A quadcopter's battery slides into the body from the rear. The tray guides it, stops it at the front and refuses it upside down.

Datum: aircraft centre line and floor's top face; mm, y rearward.
- Battery case: 133 wide, from 7 to 32 above the floor, front face at y = -36 when home. Its two lower long edges have 5 mm bevels at 45 degrees; the upper ones are rounded by 3.
- Foam under the deck presses the case down. Latches hold it from the rear.
- Under the case, the floor is open for air from y = -28 to 52, x = ±38, and latches need x = ±36 free behind y = 43.
- Floor holes for M3 from below: (±64.5, -24), (±64.5, 72).
- Room: deck underside 37 up; cables outside x = ±70; floor ends at y = 88.
- The battery weighs about 960 g; hard landings reach 3 g.

Yearly need: 120.

The bevels tell the case's top from its bottom, so I let them do the guiding. Two 45 degree ways carry the case by its bevels, centre it and leave the middle open for air and latches.

Upside down, the case rests on its rounded corners and rides about 3 mm higher. A lintel across the rear leaves 0.5 mm over a case the right way up, so the wrong way is stopped at the door.

The load is small, 0.96 x 9.81 x 3 = 28 N over two long ways. Sintered PA12 with 1.6 mm walls carries it and joins ways, stops, lintel and a front cross bar in one piece. The outside lies at x = 68.6, inside the cables. The front stops are 3 mm thick and 16 mm high.

M3 inserts sit in 8 mm bosses under the ways. Only 0.5 mm of nylon closes the end of each insert hole, which I would thicken.

The part in FreeCAD (millimetres):

```python
"""Tray. Two V ways carry the battery by its bevelled edges. Upside down it would ride higher, and can't pass the lintel"""

import FreeCAD as App
import Part
from FreeCAD import Vector

INSERT_D = 4
INSERT_HOLE = 5.5
ROOM = 37
REAR_Y = 88
CASE_W = 133
CASE_LOW = 7
CASE_HIGH = 32
CASE_FRONT = -36
CASE_BEVEL = 5
TRAY_WALL, TRAY_PLAY, TRAY_SCREWS = 1.6, 0.5, [(x, y) for x in (-64.5, 64.5) for y in (-24, 72)]


def block(x0, x1, y0, y1, z0, z1):
    return Part.makeBox(abs(x1 - x0), abs(y1 - y0), abs(z1 - z0), Vector(min(x0, x1), min(y0, y1), min(z0, z1)))


def boss(d, length, x, y):
    """A boss with its sides trimmed off inside the walls, so that it isn't tangent to the inner face."""
    trim = block(x - d / 2 + 0.5, x + d / 2 - 0.5, y - d, y + d, 0, length)
    return Part.makeCylinder(d / 2, length, Vector(x, y, 0)).common(trim)


def outline(points):
    return Part.Face(Part.makePolygon(points + points[:1]))


inner, outer = CASE_W / 2 - CASE_BEVEL - 1, CASE_W / 2 + TRAY_PLAY + TRAY_WALL
way = lambda x: (x, CASE_LOW + x - (CASE_W / 2 - CASE_BEVEL))
top, under = way(CASE_W / 2 + TRAY_PLAY), [(x, way(x)[1] - 1.4 * TRAY_WALL) for x in (outer - TRAY_WALL, inner + TRAY_WALL)]
section = [(inner, 0), way(inner), top, (outer, top[1]), (outer, 0), (outer - TRAY_WALL, 0), *under, (inner + TRAY_WALL, 0)]

solids = []
for s in (-1, 1):
    profile = outline([Vector(s * x, CASE_FRONT, z) for x, z in section])
    solids.append(profile.extrude(Vector(0, REAR_Y - CASE_FRONT, 0)))
    solids.append(block(s * (inner - 4), s * outer, CASE_FRONT - 3, CASE_FRONT, 0, CASE_LOW + 9))  # front stop
    solids.append(block(s * (outer - TRAY_WALL), s * outer, REAR_Y - 8, REAR_Y, 0, ROOM - 0.2))
solids.append(block(-outer, outer, REAR_Y - 5, REAR_Y, CASE_HIGH + TRAY_PLAY, ROOM - 0.2))  # lintel
solids.append(block(-inner, inner, CASE_FRONT + 1, CASE_FRONT + 7, 0, 2 * TRAY_WALL))
solids += [boss(8, way(inner)[1], x, y) for x, y in TRAY_SCREWS]
holes = [Part.makeCylinder(INSERT_D / 2, INSERT_HOLE, Vector(x, y, 0)) for x, y in TRAY_SCREWS]

part = solids[0].multiFuse(solids[1:]).removeSplitter()
result = part.cut(holes).removeSplitter()
Part.show(result)
```
